- Central body of a sealed servo, holding motor, gears and sensor; 300,000 a year; wet, -10 to 50 °C.
- Datum: z from the servo's bottom, x from its middle.
- Top case meets it at z 24 (40.6 x 20.1), bottom cover at z 3.2; 0.7 mm sealing rings at both. Four 2 mm screws pass at x ±18.1, y ±7.85.
- Motor 15.5 x 16: x -9.575, face z 19.1, boss 5 mm, two 1.2 mm locating holes at y ±4.8; glued in. Its pinion, 3.5 across, ends at z 23.5 and drives a 15.4 mm gear at z 22.2 to 23.4.
- Gear pins, 1.2 mm: x -0.725 from z 20.5; x -9.725 from z 24.7, its gear seated at z 27 with a 6.9 mm hollow below.
- Output gear: 5.47 bore, x 10.2, seated at z 26.9, 45 N sideways.
- Sensor 12 x 5.5 below, keyed at +x, face z 20.4, 3 mm shaft upward; clamped by a 2 x 5 mm screw with a 6 mm washer head.
- Board: x -1.6 to 15.6, z 4.7 to 5.5. Rubber lead entry: +x end, 6.2 wide, z 3.2 to 6.6.

Motor, both pins and the output gear must keep their distances, so I put all their lower seats in one moulding, on a 1.2 mm deck at z 20.4 to 21.6. Glass-filled PA6 keeps it stiff. The tool pulls straight, cored from both ends, and the outside has 0.5° of draft down from the upper seam.

The second pin stands 0.15 mm from the motor's axis, above the pinion. A 6.2 mm hood covers the pinion, open toward the gear it drives, and carries a 3 mm post for the pin. Both pass inside the 6.9 mm hollow of the gear above. The pinion's room tapers by 3°, so that the mould shuts cleanly where it breaks through the hood.

A 5.03 mm pilot centres the motor's boss. The output gear turns on a 5.4 mm journal, hollow for the sensor's shaft. The sensor sits in a keyed ring under the deck, with a screw boss beside it. The upper lip carries its ring inside the line of the screws.

The part in CadQuery (millimetres):

```python
"""Middle case."""

from math import cos, pi, radians, sin, tan
import cadquery as cq

LENGTH = 40.6
WIDTH = 20.1
CORNER_R = 0.9
SEAM_BREAK = 0.1
LOW_SEAM, HIGH_SEAM = 3.2, 24.0
WALL, RIB, ROOT_R, LEAD_IN, SMALL_LEAD_IN = 1.2, 1.1, 0.3, 0.3, 0.15
DRAFT, SHUT_OFF = 0.6, 3
SLOPE = tan(radians(DRAFT))
SIDE_DRAFT = 0.5
MESHES = [(0.3, 9, 50, 0.4, 20), (0.3, 10, 50, 0.4, 20), (0.4, 10, 35, 0.25, 25), (0.475, 12, 34, 0.25, 25)]
CENTRES = [module * (pinion + wheel) / 2 for module, pinion, wheel, *_ in MESHES]
OUT_X = 10.2
MID_X = OUT_X - CENTRES[3]
END_X = MID_X - CENTRES[1]
MOTOR_X = MID_X - CENTRES[0]
DECK_Z = 21.6
DECK_UNDER_Z = DECK_Z - WALL
FIRST_Z = 22.2
CUP_ROOF_Z = 27.0
MID_PIN_Z = 20.5
END_PIN_Z = 24.7
PIN_SEAT = 1.19
PIN_BOSS_D = 3.2
HOOD_BORE, HOOD_D, HOOD_UNDER_Z, HOOD_STEP_Z, HOOD_POST_D = 4.2, 6.2, 23.9, 25.0, 3.0
HOOD_MOUTH_R = 8.1
JOURNAL_D = 5.4
JOURNAL_BORE = 3.2
JOURNAL_TOP_Z = 26.9
ROOM_X, ROOM, LIP_OUT, LIP_IN, SEAL_SEAT = 10.15, 8.8, 8.65, 7.85, 9.15
LIP_H = 1.8
COVER_LIP_H = 1.5
LIP_NOSE = 30
SEAL_SEAT_H = 0.9
DECK_RIB_H = 1.0
SCREW_X = 18.1
SCREW_Y = 7.85
SCREW_HOLE = 2.2
PILOT = 1.7
CLAMP_R, CLAMP_ANGLE, CLAMP_BOSS_D, CLAMP_DEPTH, CLAMP_GAP = 8.1, 210, 4.2, 5.5, 0.15
MOTOR_D = 15.5
MOTOR_FACE_Z = 19.1
MOTOR_BOSS_D = 5.0
MOTOR_PLAY, MOTOR_PILOT_D, MOTOR_SEAT_D, POCKET_Z, POCKET_FLATS = 0.1, 5.03, 7.6, 13.0, 18.5
PIP_D, PIP_H, PIP_Y = 1.0, 0.8, 4.8
POT_D, POT_H, POT_PLAY, POT_RING_H, POT_KEY = 12.0, 5.5, 0.08, 3.0, 2.0
POT_BACK_Z = DECK_UNDER_Z - POT_H
CLAMP_AT = (OUT_X + CLAMP_R * cos(radians(CLAMP_ANGLE)), CLAMP_R * sin(radians(CLAMP_ANGLE)))
BOARD_X, BOARD_T, BOARD_PLAY = (-1.6, 15.6), 0.8, 0.2
BOARD_Z = LOW_SEAM + COVER_LIP_H
BOARD_BACK_Z = BOARD_Z + BOARD_T
LEDGE_XS, LEDGE_Y, LEDGE_SIZE = (2.0, 13.0), 8.4, (1.2, 1.7)
GROMMET_WIDTH = 6.2
NOTCH_TOP_Z = 6.6
SCREWS = [(i * SCREW_X, j * SCREW_Y) for i in (-1, 1) for j in (-1, 1)]


def up(z, x=0.0, y=0.0):
    return cq.Workplane("XY", origin=(x, y, z))


def down(z, x=0.0, y=0.0):
    """The plane at z, seen from below: y runs the other way."""
    return cq.Workplane(cq.Plane(origin=(x, y, z), xDir=(1, 0, 0), normal=(0, 0, -1)))


def cone(x, y, z, low_r, high_r, height):
    """An upright cone that stands on (x, y, z)."""
    return cq.Solid.makeCone(low_r, high_r, height, cq.Vector(x, y, z))


def octagon(side):
    """The room's outline, with all eight sides this far from x = +-ROOM_X; the screws stand outside its cut corners."""
    half = side * tan(pi / 8)
    quarter = [(ROOM_X + side, half), (ROOM_X + half, side)]
    upper = quarter + [(-x, y) for x, y in reversed(quarter)]
    points = upper + [(x, -y) for x, y in reversed(upper)]
    return cq.Sketch().polygon(points + points[:1]).vertices().fillet(side - LIP_IN + 1.0)


def hollow(start, side, depth):
    """A drafted eight-sided hollow that starts on a plane, with a rounded floor."""
    return (
        start.placeSketch(octagon(side))
        .extrude(depth, taper=DRAFT)
        .faces(cq.selectors.DirectionMinMaxSelector(start.plane.zDir))
        .edges()
        .fillet(ROOT_R)
    )


def seal_seat(seam):
    """The recess above a seam that takes its seal, with a lead-in."""
    lead_in = up(seam).placeSketch(octagon(SEAL_SEAT + SEAM_BREAK)).extrude(2 * SEAM_BREAK, taper=30)
    return up(seam).placeSketch(octagon(SEAL_SEAT)).extrude(SEAL_SEAT_H).union(lead_in)


def joint_lip(seam, height):
    """The lip that stands on a seam and carries its seal, with a lead-in."""
    nose = up(seam + height - LEAD_IN).placeSketch(octagon(LIP_OUT)).extrude(LEAD_IN, taper=LIP_NOSE)
    return up(seam).placeSketch(octagon(LIP_OUT)).extrude(height - LEAD_IN).union(nose)


def pinion_hood():
    """The hood over the motor pinion, open toward the first gear, with the post of the end pin."""
    return (
        up(DECK_Z, END_X).circle(HOOD_D / 2).extrude(HOOD_STEP_Z - DECK_Z)
        .cut(up(DECK_Z, MID_X).circle(HOOD_MOUTH_R).extrude(HOOD_STEP_Z - DECK_Z))
        .union(up(HOOD_UNDER_Z, END_X).circle(HOOD_POST_D / 2).extrude(CUP_ROOF_Z - HOOD_UNDER_Z))
    )


def hood_bore():
    """The room of the motor pinion; it tapers, and is flat-sided where it opens through the hood, so that the mould shuts clean there."""
    height = HOOD_UNDER_Z - DECK_UNDER_Z
    radius = HOOD_BORE / 2 + height * tan(radians(SHUT_OFF))
    half = radius * tan(pi / 8)
    return (
        up(DECK_UNDER_Z, MOTOR_X)
        .moveTo(0, radius)
        .lineTo(half, radius)
        .lineTo(radius, half)
        .lineTo(radius, -half)
        .lineTo(half, -radius)
        .lineTo(0, -radius)
        .threePointArc((-radius, 0), (0, radius))
        .close()
        .extrude(height, taper=SHUT_OFF)
    )


depth, waist = DECK_UNDER_Z - LOW_SEAM, (LOW_SEAM + HIGH_SEAM) / 2

# Drafted tube
outline = cq.Sketch().rect(LENGTH, WIDTH).vertices().fillet(CORNER_R)
case = down(HIGH_SEAM).placeSketch(outline).extrude(HIGH_SEAM - LOW_SEAM, taper=SIDE_DRAFT)

# Lip, gear well, lower room and the seat of the lower seal
case = (
    case.union(joint_lip(HIGH_SEAM, LIP_H))
    .cut(hollow(down(HIGH_SEAM + LIP_H), LIP_IN, HIGH_SEAM + LIP_H - DECK_Z))
    .cut(hollow(up(LOW_SEAM), ROOM, depth))
    .cut(seal_seat(LOW_SEAM))
)

# On the deck: output journal with its ribs, thrust pad of the first gear and hood
journal = up(DECK_Z, OUT_X).circle(JOURNAL_D / 2).extrude(JOURNAL_TOP_Z - DECK_Z).faces(">Z").edges().chamfer(LEAD_IN)
case = (
    case.union(journal)
    .union(up(DECK_Z, OUT_X).box(RIB, 2 * LIP_IN + 0.2, DECK_RIB_H, centered=(True, True, False)))
    .union(up(DECK_Z, OUT_X).box(LIP_IN, RIB, DECK_RIB_H, centered=(False, True, False)))
    .union(up(DECK_Z, MID_X).circle(PIN_BOSS_D / 2).extrude(FIRST_Z - DECK_Z))
    .union(pinion_hood())
)

# Motor pocket with its ribbed seat and the pip that clocks the motor
pocket = cq.Sketch().regularPolygon(POCKET_FLATS / 2 / cos(pi / 8), 8, 22.5)
pocket_h = DECK_UNDER_Z - POCKET_Z
pocket_r = (MOTOR_D + MOTOR_PLAY) / 2
seat_h = DECK_UNDER_Z - MOTOR_FACE_Z
case = (
    case.union(down(DECK_UNDER_Z, END_X).placeSketch(pocket).extrude(pocket_h, taper=DRAFT))
    .cut(cone(MOTOR_X, 0, POCKET_Z, pocket_r + pocket_h * SLOPE, pocket_r, pocket_h))
    .cut(cone(MOTOR_X, 0, POCKET_Z, pocket_r + LEAD_IN, pocket_r, 2 * LEAD_IN))
    .union(up(MOTOR_FACE_Z, MOTOR_X).circle(MOTOR_SEAT_D / 2).extrude(seat_h))
    .union(up(MOTOR_FACE_Z, MOTOR_X).rect(MOTOR_D + WALL, RIB).extrude(seat_h))
    .union(up(MOTOR_FACE_Z, MOTOR_X).rect(RIB, MOTOR_D + WALL).extrude(seat_h))
    .union(up(MOTOR_FACE_Z, MID_X).circle(PIN_BOSS_D / 2).extrude(seat_h))
    .union(down(MOTOR_FACE_Z, MOTOR_X, PIP_Y).circle(PIP_D / 2).extrude(PIP_H))
    .copyWorkplane(down(MOTOR_FACE_Z, MOTOR_X))
    .cskHole(MOTOR_PILOT_D, MOTOR_BOSS_D + 2 * LEAD_IN, 90, seat_h)
    .cut(hood_bore())
)

# Keyed ring of the potentiometer, and the boss of its screw, which ends short so that the head clamps the body
pot_r = (POT_D + POT_PLAY) / 2
rise = JOURNAL_TOP_Z - DECK_UNDER_Z
key = up(DECK_UNDER_Z - POT_RING_H, OUT_X).box(
    POT_D / 2 + 2 * RIB, POT_KEY + POT_PLAY, POT_RING_H, centered=(False, True, False)
)
case = (
    case.union(down(DECK_UNDER_Z, OUT_X).circle(POT_D / 2 + RIB).extrude(POT_RING_H))
    .union(
        cq.Workplane(
            obj=cone(
                *CLAMP_AT, POT_BACK_Z + CLAMP_GAP, CLAMP_BOSS_D / 2, CLAMP_BOSS_D / 2 + POT_H * SLOPE, POT_H - CLAMP_GAP
            )
        )
    )
    .cut(cone(OUT_X, 0, POT_BACK_Z, pot_r + POT_H * SLOPE, pot_r, POT_H))
    .cut(key)
    .cut(cone(OUT_X, 0, DECK_UNDER_Z, JOURNAL_BORE / 2 + rise * SLOPE, JOURNAL_BORE / 2, rise))
    .copyWorkplane(down(POT_BACK_Z + CLAMP_GAP, *CLAMP_AT))
    .cskHole(PILOT, SCREW_HOLE, 90, CLAMP_DEPTH)
)

# Ledges behind the board, and two stops at its end
for xs, tip in ((LEDGE_XS, BOARD_BACK_Z + BOARD_PLAY), ([BOARD_X[0] - BOARD_PLAY - RIB / 2], BOARD_Z + BOARD_PLAY)):
    case = case.union(
        down(DECK_UNDER_Z)
        .pushPoints([(x, side * LEDGE_Y) for x in xs for side in (-1, 1)])
        .rect(*LEDGE_SIZE)
        .extrude(DECK_UNDER_Z - tip, taper=DRAFT)
    )

# Notch of the grommet, pin seats and screw channels
notch_h = NOTCH_TOP_Z - LOW_SEAM
notch_top = GROMMET_WIDTH / 2 - notch_h * tan(radians(SHUT_OFF))
case = case.cut(
    cq.Workplane("YZ", origin=(ROOM_X + LIP_IN, 0, LOW_SEAM))
    .polyline([(-GROMMET_WIDTH / 2, 0), (GROMMET_WIDTH / 2, 0), (notch_top, notch_h), (-notch_top, notch_h)])
    .close()
    .extrude(3)
)
for x, top, floor in ((MID_X, FIRST_Z, MID_PIN_Z), (END_X, CUP_ROOF_Z, END_PIN_Z)):
    case = case.copyWorkplane(up(top, x)).cskHole(PIN_SEAT, PIN_SEAT + 2 * SMALL_LEAD_IN, 90, top - floor)
reach = HIGH_SEAM - waist
for x, y in SCREWS:
    case = case.cut(cone(x, y, waist, SCREW_HOLE / 2, SCREW_HOLE / 2 + reach * SLOPE, reach))
    case = case.cut(cone(x, y, LOW_SEAM, SCREW_HOLE / 2 + reach * SLOPE, SCREW_HOLE / 2, reach))

result = case
```
